A field robot's tyre sits on the drum of a hub motor, and needs a flange on each side to keep it there. The tyre must come off in a workshop without a tyre machine.

- Drum: 253.2 mm across and 70 mm wide. On each face a boss 80 mm across stands 11 mm proud.
- Each face has M6 threads, six evenly spaced at a radius of 112 mm and three at 56 mm, one of each on the same line.
- The tyre's beads are 72 mm wide together, and flat on their outer sides up to a diameter of 282 mm.
- Side load at the tread: 1,220 N.
- Soil, stones and fertilizer.
- The same piece must fit both sides of every wheel; 160 a year.

The flange is a flat disc, 280 mm across, which stands 13.4 mm above the bead seat. Two of them on a 70 mm drum pinch the 72 mm beads by 2 mm. To change a tyre, the nine screws of one disc come out and the tyre slides off sideways.

The tyre pushes the flange away from the drum, so the disc bends from its outer ring of screws, not from the drum's edge. If a quarter of that ring, less two screw holes, takes the 1,220 N with a 28 mm lever, out to the disc's edge, 4.76 mm of sheet sees about 56 MPa. 5052 aluminium is ample for that and stands up to fertilizer; powder coating covers it.

The disc needs no machining, as everything is a laser-cut outline: an 80.4 mm hole that centres it on the boss, and nine 6.6 mm holes for the M6 screws. It has no front or back, so one piece serves both sides.

The part in build123d (millimetres):

```python
"""Wheel disc."""

import math
from build123d import *

PLATE5 = 4.76
CLEAR = {3: 3.4, 4: 4.5, 5: 5.5, 6: 6.6, 8: 9}  # clearance holes; a hole at the screw's own size is tapped
DISC_D = 280
DRUM_BOSS_D = 80
DISC_RINGS = ((112, 6), (56, 3))
Z = Vector(0, 0, 1)
ON_BASE = (Align.CENTER, Align.CENTER, Align.MIN)
CUT = Mode.SUBTRACT


def polar(r, angle, z=0):
    return Vector(r * math.cos(math.radians(angle)), r * math.sin(math.radians(angle)), z)


def ring_of(r, count, start=0, z=0):
    return [polar(r, start + 360 * k / count, z) for k in range(count)]


def rods(points, way, d, length, mode=Mode.ADD):
    with Locations(*[Plane(Vector(p), z_dir=way).location for p in points]):
        Cylinder(d / 2, length, align=ON_BASE, mode=mode)


def drill(points, way, d, depth):
    rods(points, way, d, depth, CUT)


def disc_screws(z=0):
    return [p for r, count in DISC_RINGS for p in ring_of(r, count, 0, z)]


with BuildPart() as disc:
    Cylinder(DISC_D / 2, PLATE5, align=ON_BASE)
    Hole(DRUM_BOSS_D / 2 + 0.2)
    drill(disc_screws(), Z, CLEAR[6], PLATE5)

result = disc.part
```
